This is the moving part of a three-way valve at 250 bar; 300 a year. It turns with a motor and slides ±1 mm. Heights at mid-travel are from the lower edge of the work groove.

- Sleeve: hardened Ø10 bore, -36 to 13 mm. Grooves: tank -27 to -23.5, supply -10 to -6.5, work 0 to 3.5, return 5.5 to 9.
- Upward movement joins supply to work, downward movement work to return. At zero, work is just shut.
- Below: a lip seal for Ø8 from -44.5 to -37.5, and a driver with Ø8 bore and Ø3 cross pin at -55. The motor shaft ends at -68.
- Above: a bronze Tr12 x 3 nut, 23.5 to 32. Its lug stops a Ø4 pin carried by this part at 17, reaching radius 10.
- A spring, Ø6.3 and 17.5 mm long, pushes from 37.5 down into this part.

Axial load is up to 260 N. A stall gives 9 N m between driver and stop pin.

Leakage and wear decide the material: 16MnCr5, turned, milled, case-hardened and ground to its own bore with 8 µm of play.

The metering land is 3.5 mm wide, the same as the work groove, so it shuts with no overlap. The long lower land ends 1 mm below the supply groove and never covers it when raised. Between supply and tank it seals over at least 11.5 mm. Shallow grooves round it even out the pressure so that it does not stick.

The necks are Ø6.5, leaving 45 mm² for oil. In a 9 N m stall they see 16 × 9,000 / (π × 6.5³) = 167 MPa of shear.

The stop pin is pressed into a boss above the bore. A relief 1.5 mm wide parts that boss from the guide land, so the pressed pin hardly swells the running surface.

The threaded end is bored Ø6.5 x 13.5 mm for the spring. Its mouth is a 60° cone, which with the centre hole in the stem carries the spool for grinding.

CAD program (build123d, mm):

```python
"""Spool. Heights are from its foot, z up; the brief's zero, the work groove's lower edge, is at z = 63."""

from math import radians, tan
from build123d import *

EDGE = 0.5  # edge break and lead-in
PRESS = 0.02  # comes off the stop pin's hole
CENTRE_D = 3  # 60 degree centre holes
END_H = 21
MOTOR_L = 81
BLOCK_H = 37
MOTOR_Z = END_H
BLOCK_Z = MOTOR_Z + MOTOR_L
BLOCK_TOP = BLOCK_Z + BLOCK_H
SHAFT_D = 8
SWITCH_Z = 130
CARRIER_RIM_H = 3
CART_Z = BLOCK_TOP + CARRIER_RIM_H
PORT_H = 3.5
WORK_PORT = 43
SPOOL_D = 10
SPOOL_PLAY = 0.008
SPOOL_Z = BLOCK_Z + 20
LEAD = 3
STEM_D, NECK_D = SHAFT_D - 0.03, 6.5
DRIVER_PIN_Z = SWITCH_Z - SPOOL_Z
SEAL_LAND = (29, 52)
BALANCE_GROOVES, BALANCE_W, BALANCE_D = (32.5, 43, 46, 49), 1, 9.2
METER_LAND = (CART_Z + WORK_PORT - SPOOL_Z, CART_Z + WORK_PORT + PORT_H - SPOOL_Z)  # zero lap
GUIDE_LAND = (72, 83)
STOP_PIN_Z = 80
STOP_PIN_D = 4
STOP_RELIEF = (75.5, 77)  # parts the running land from the boss that the pressed pin swells
SPOOL_THREAD, SPOOL_RELIEF_D = (87.5, 96.5), 8.3
SPOOL_L = SPOOL_THREAD[1]
TR_D = 12
TR_ROOT_D = 8.5
TR_TIP = 1
TR_ANGLE = 30
SPRING_BORE_D, SPRING_BORE_DEPTH = 6.5, 13.5
SPRING_MOUTH_D = 7.3  # 60 degrees, the second grinding centre
CROSS_PIN_D = 3
SPOOL_GROOVE_Z = SPOOL_THREAD[0]  # where the groove crosses +x
BASE = (Align.CENTER, Align.CENTER, Align.MIN)
TOP = (Align.CENTER, Align.CENTER, Align.MAX)
X, Y, Z = Vector(1, 0, 0), Vector(0, 1, 0), Vector(0, 0, 1)


def facing(at, way):
    """A place whose z points along way."""
    return Location(Plane(origin=at, z_dir=way, x_dir=Y if abs(Vector(way).X) > 0.9 else X))


def turned(outline, mode=Mode.ADD):
    """Revolves an outline of (diameter, height) about Z."""
    with BuildSketch(Plane.XZ, mode=Mode.PRIVATE) as section:
        Polygon(*[(d / 2, z) for d, z in outline], align=None)
    revolve(section.sketch, Axis.Z, mode=mode)


def ring(inner, outer, z0, z1, mode=Mode.SUBTRACT):
    turned([(inner, z0), (outer, z0), (outer, z1), (inner, z1)], mode)


def hole(d, depth):
    Cylinder(d / 2, depth, align=TOP, mode=Mode.SUBTRACT)


def shaft_outline(steps):
    """The closed outline of a solid of revolution from its (diameter, height) steps."""
    return [(0, steps[0][1]), *steps, (0, steps[-1][1])]


def centre_hole(d=CENTRE_D):
    Cone(d / 2, 0, d / 2 / tan(radians(30)), align=BASE, mode=Mode.SUBTRACT)


def thread_turns(root_d, open_d, z, count):
    """Turns of a trapezoidal groove whose middle crosses +x at height z."""
    flare = abs(open_d - root_d) / 2 * tan(radians(TR_ANGLE / 2))
    with BuildPart(mode=Mode.PRIVATE) as groove:
        with BuildSketch(Plane.XZ):
            Polygon((root_d / 2, -TR_TIP / 2), (open_d / 2, -TR_TIP / 2 - flare),
                    (open_d / 2, TR_TIP / 2 + flare), (root_d / 2, TR_TIP / 2), align=None)
        sweep(path=Edge.make_helix(LEAD, LEAD, root_d / 2), is_frenet=True)
    return [Pos(0, 0, z + k * LEAD) * groove.part for k in range(count)]


LAND_D = SPOOL_D - SPOOL_PLAY
SPOOL_OUTSIDE = [(STEM_D - 1.4, 0), (STEM_D, 1), (STEM_D, SEAL_LAND[0]), (LAND_D - 2 * EDGE, SEAL_LAND[0]), (LAND_D, SEAL_LAND[0] + EDGE),
                 (LAND_D, GUIDE_LAND[1]), (SPOOL_RELIEF_D, GUIDE_LAND[1]), (SPOOL_RELIEF_D, SPOOL_THREAD[0])]
SPOOL_HEAD = [(TR_D, SPOOL_THREAD[0]), (TR_D, SPOOL_L - 1), (TR_D - 2, SPOOL_L)]
SPOOL_NECKS = [(NECK_D, SEAL_LAND[1], METER_LAND[0]), (NECK_D, METER_LAND[1], GUIDE_LAND[0]), (NECK_D, *STOP_RELIEF)]
SPOOL_GROOVES = [(BALANCE_D, z - BALANCE_W / 2, z + BALANCE_W / 2) for z in BALANCE_GROOVES]

with BuildPart() as spool:
    turned(shaft_outline(SPOOL_HEAD))
    for turn in thread_turns(TR_ROOT_D, TR_D + 0.4, SPOOL_GROOVE_Z - LEAD, 5):
        add(turn, mode=Mode.SUBTRACT)
    turned(shaft_outline(SPOOL_OUTSIDE))
    for d, z0, z1 in SPOOL_NECKS + SPOOL_GROOVES:
        ring(d, TR_D, z0, z1)
    with Locations((0, 0, SPOOL_L)):
        hole(SPRING_BORE_D, SPRING_BORE_DEPTH)
    with Locations(facing((0, 0, SPOOL_L), -Z)):
        centre_hole(SPRING_MOUTH_D)
    with Locations(facing((SPOOL_D / 2, 0, STOP_PIN_Z), X)):
        hole(STOP_PIN_D - PRESS, SPOOL_D)
    with Locations(facing((0, SHAFT_D / 2, DRIVER_PIN_Z), Y)):
        hole(CROSS_PIN_D, SHAFT_D)
    centre_hole()

result = spool.part
```
